- Shapes the inner end of a wing tip that turns with its fan pod, and ties its skins to the tube that turns it.
- Datum: the tube's axis; distances run along the chord.
- Tube: 34.97 mm outside diameter, square to the part.
- Skins, inside faces: chord 659 mm, from 265 ahead of the axis to 394 behind. Half thickness is 86 × 1.13 √u (1 − u)(1 + 0.42u), with u the share of the chord. 3% parabolic camber, 1.3° nose up; the mean line passes 5 mm above the axis. This is the section at the part's middle plane; for each mm outboard the leading edge falls back 0.40 mm, the trailing edge 0.08 mm, and the 86 shrinks by 0.04.
- The skins' free edge is 1.5 mm inboard of the part's middle plane, and nothing may stand past it.
- Load: 150 N of lift, 101 mm ahead of the axis, so 15 N m about the tube.
- Outdoors, with damp inside.
- 24 a year.

To stay behind the skins' edge, 1.5 mm from its middle plane, the rib can be 3 mm thick at most. I use all of it, because the thickness is also the glued length on the tube. With a 0.5 mm lead-in, 2.5 mm remains: 15,000 / 17.5 / (π × 35 × 2.5) = 3.1 MPa in the glue.

It is laser-cut from 6061-T6, and the hole is then bored to 35.00 mm. A laser edge would not hold the thin, even glue gap that keeps the tip square to the tube.

The outline follows the skins less a bond line, taken at the tighter of the rib's two faces because the skins taper, and stops at about 95% of the chord. Four windows save mass, two ahead of the tube and two behind. They leave 7 mm along the skins, 10 mm posts between windows, and solid metal for 34 mm each side of the axis, where the load gathers. Their corners have 4 mm radii.

The part in FreeCAD (millimetres):

```python
"""Wing tip inner rib. The tube's axis runs along x at y = 3035, z = 0; the leading edge points to -y, and x = 0 is the middle plane."""

import math
import FreeCAD as App
import Part
from FreeCAD import Vector

X = Vector(1, 0, 0)
Y = Vector(0, 1, 0)
SIDES = (1, -1)  # upper and lower skin, or the rib's two faces
LEAD_IN = 0.5  # chamfer at seats and shaft ends
BOND = 0.1  # bond line
CAMBER = 0.03
TIP_GAP = 5  # between a wing and the tip that tilts with the pod; full thrust bends the tip's nose 2.7 into it
WING = dict(pod=(2333, 3035, 452), incidence=1.3, lift=5, root=(920, 2328, 3338, 130), seam=(2011, 2767, 3428, 86))
TUBE_D = 35
TIP_RIB_T = 3


def bend(before, corner, after, radius):
    """Start, middle and end of the arc that rounds a corner."""
    u, v = (before - corner).normalize(), (after - corner).normalize()
    half = math.acos(max(u.dot(v), -1)) / 2
    return (corner + u * (radius / math.tan(half)),
            corner + (u + v).normalize() * (radius / math.sin(half) - radius),
            corner + v * (radius / math.tan(half)))


def outline(points, radius):
    """A flat face through corners, all rounded."""
    arcs = [bend(points[k - 1], points[k], points[(k + 1) % len(points)], radius) for k in range(len(points))]
    edges = []
    for (start, middle, end), following in zip(arcs, arcs[1:] + arcs[:1]):
        edges.append(Part.Arc(start, middle, end).toShape())
        edges.append(Part.LineSegment(end, following[0]).toShape())
    return Part.Face(Part.Wire(edges))


def between(a, b, f):
    return tuple(p + (q - p) * f for p, q in zip(a, b))


def steps(a, b, count):
    return [a + (b - a) * k / count for k in range(count + 1)]


def curve(points):
    spline = Part.BSplineCurve()
    spline.interpolate(Points=points, Parameters=[float(k) for k in range(len(points))])
    return spline.toShape()


CHORD_POINTS = [(1 - math.cos(a)) / (1 - math.cos(2.2)) for a in steps(0, 2.2, 24)]


def foil(u):
    """Half the thickness of a wing of thickness 1, at the share u of its chord."""
    return 1.13 * math.sqrt(u) * (1 - u) * (1 + 0.42 * u)


def wing_section(x):
    """Front, back and thickness of the wing at x."""
    root, seam = WING["root"], WING["seam"]
    return between(root, seam, (x - root[0]) / (seam[0] - root[0]))[1:]


def foil_point(end, u, side):
    """A point of the section at the root or the seam. The mean line crosses the tilt axis at the height lift above it."""
    x, front, back, thick = WING[end]
    y, z = front + (back - front) * u, side * (thick * foil(u) + BOND / 2)
    axis_y = WING["pod"][1]
    p = (axis_y - front) / (back - front)
    z += WING["lift"] + 4 * CAMBER * (back - front) * (u * (1 - u) - p * (1 - p))
    z -= (y - axis_y) * math.tan(math.radians(WING["incidence"]))
    return Vector(x, y, z)


def wing_point(x, u, side):
    """The inside of the upper (side 1) or lower skin at x, in the wing's plane."""
    a, b = (foil_point(end, u, side) for end in ("root", "seam"))
    return a + (b - a) * ((x - a.x) / (b.x - a.x))


def wing_normal(x, u, side):
    a, b = (wing_point(x, min(max(math.sqrt(u) + d, 0), 1) ** 2, side) for d in (-0.001, 0.001))
    return (wing_point(x + 1, u, side) - wing_point(x, u, side)).cross(b - a).normalize() * side


def rib_face(x, thickness):
    """The inside of the skins at x, less the bond line; it stops where the trailing edge gets too thin."""
    edges = []
    for side in SIDES:
        points = []
        for u in (u for u in CHORD_POINTS if u < 0.5 or wing_section(x)[2] * foil(u) > 1):
            n = wing_normal(x, u, side) if u else Y * -1
            skins = [wing_point(x + s * thickness / 2, u, side) for s in SIDES]
            p = min(skins, key=lambda p: p.y * n.y + p.z * n.z) - n * (BOND * 0.8)
            points.append(Vector(-thickness / 2, p.y, p.z))
        edges.append(points)
    top, bottom = edges
    return Part.Face(Part.Wire([
        curve(top),
        Part.LineSegment(top[-1], bottom[-1]).toShape(),
        curve(bottom),
        Part.LineSegment(bottom[0], top[0]).toShape(),
    ]))


def rib_windows(x, thickness, solid, rim=7):
    """Windows between the stretches (y from, y to) that stay solid."""
    front, back, _ = wing_section(x)

    def corner(y, side):
        z = wing_point(x, (y - front) / (back - front), side).z - side * rim
        return Vector(-thickness / 2, y, z)

    stops = [(front, front + 0.07 * (back - front)), *sorted(solid), (back - 0.22 * (back - front), back)]
    windows = []
    for (_, start), (end, _) in zip(stops, stops[1:]):
        edges = steps(start, end + 10, math.ceil((end - start) / 110))
        for a, b in zip(edges, edges[1:]):
            windows.append(outline([corner(a, -1), corner(b - 10, -1), corner(b - 10, 1), corner(a, 1)], radius=4))
    return windows


TIP_RIB_X = WING["seam"][0] + TIP_GAP + TIP_RIB_T / 2


def tip_rib(x):
    y = WING["pod"][1]
    rib = rib_face(x, TIP_RIB_T).extrude(X * TIP_RIB_T)
    for window in rib_windows(x, TIP_RIB_T, [(y - 34, y + 34)]):
        rib = rib.cut(window.extrude(X * TIP_RIB_T))

    # bored seat for the tube, with a lead-in on the +x face
    r = TUBE_D / 2
    rib = rib.cut(Part.makeCylinder(r, TIP_RIB_T + 2, Vector(-TIP_RIB_T / 2 - 1, y, 0), X))
    return rib.cut(Part.makeCone(r, r + LEAD_IN, LEAD_IN, Vector(TIP_RIB_T / 2 - LEAD_IN, y, 0), X))


result = tip_rib(TIP_RIB_X)
Part.show(result)
```
